- Joins a swinging sheet-metal axle to the inner ring of its pivot bearing.
- Datum: the axle's flange is z = 0, with an M5 thread on the pivot axis.
- Bearing 688: bore 8 mm, width 5 mm, inner ring 10.6 mm across. Its near face must stand at z = 3.
- An M5 button-head screw, head 9.5 mm across, comes from the far side and must clamp the inner ring firmly.
- The fixed housing has a 14 mm bore around this part.
- Load: about 100 N across the pivot and 52 N along it, swinging 8° each way.
- 800 a year.

The screw has to squeeze the ring, not the journal inside it. So the journal is 4.7 mm long in a 5 mm ring, and the screw head lands on a full-width ring with 0.3 mm to spare. A gap of 0.1 mm would be too little: a 688 of normal grade may be up to 0.12 mm narrower. On a 4.88 mm ring a 4.9 mm journal would stand 0.02 mm proud, so the head would land on the journal and the ring would stay loose. The 4.7 mm journal leaves 0.18 mm on the narrowest ring.

The collar is 3 mm long and sets the bearing's place. At 10.5 mm across it backs nearly the whole inner ring without touching the outer one, and clears the housing's bore by 1.75 mm. The journal is 7.99 mm, which slides into the 8 mm ring by hand with hardly any play, and a 0.3 mm chamfer leads it in. The 5.2 mm bore passes the M5 screw and leaves a wall of 1.4 mm.

All of this is round about one axis, so it is turned from bar. 303 stainless cuts cleanly and does not rust against the bearing.

CAD program (CadQuery, mm):

```python
"""Pivot sleeve. Journal for the 688's inner ring, with a collar that stands on the axle's flange."""

import cadquery as cq

BEARING_BORE = 8
BEARING_W = 5
HANGER_T = 7
HANGER_SEAT_L = 5.5
HANGER_GAP = 1.5
PIVOT_COLLAR_D, PIVOT_JOURNAL_D, PIVOT_JOURNAL_L, PIVOT_BORE, PIVOT_CHAMFER = 10.5, BEARING_BORE - 0.01, BEARING_W - 0.3, 5.2, 0.3  # a 688's ring may be 0.12 narrower than BEARING_W
PIVOT_COLLAR_L = HANGER_GAP + HANGER_T - HANGER_SEAT_L

result = (
    cq.Workplane("XY")
    .circle(PIVOT_COLLAR_D / 2)
    .extrude(PIVOT_COLLAR_L)
    .faces(">Z")
    .workplane()
    .circle(PIVOT_JOURNAL_D / 2)
    .extrude(PIVOT_JOURNAL_L)
    .faces(">Z")
    .edges()
    .chamfer(PIVOT_CHAMFER)
    .faces(">Z")
    .workplane()
    .hole(PIVOT_BORE)
)
```
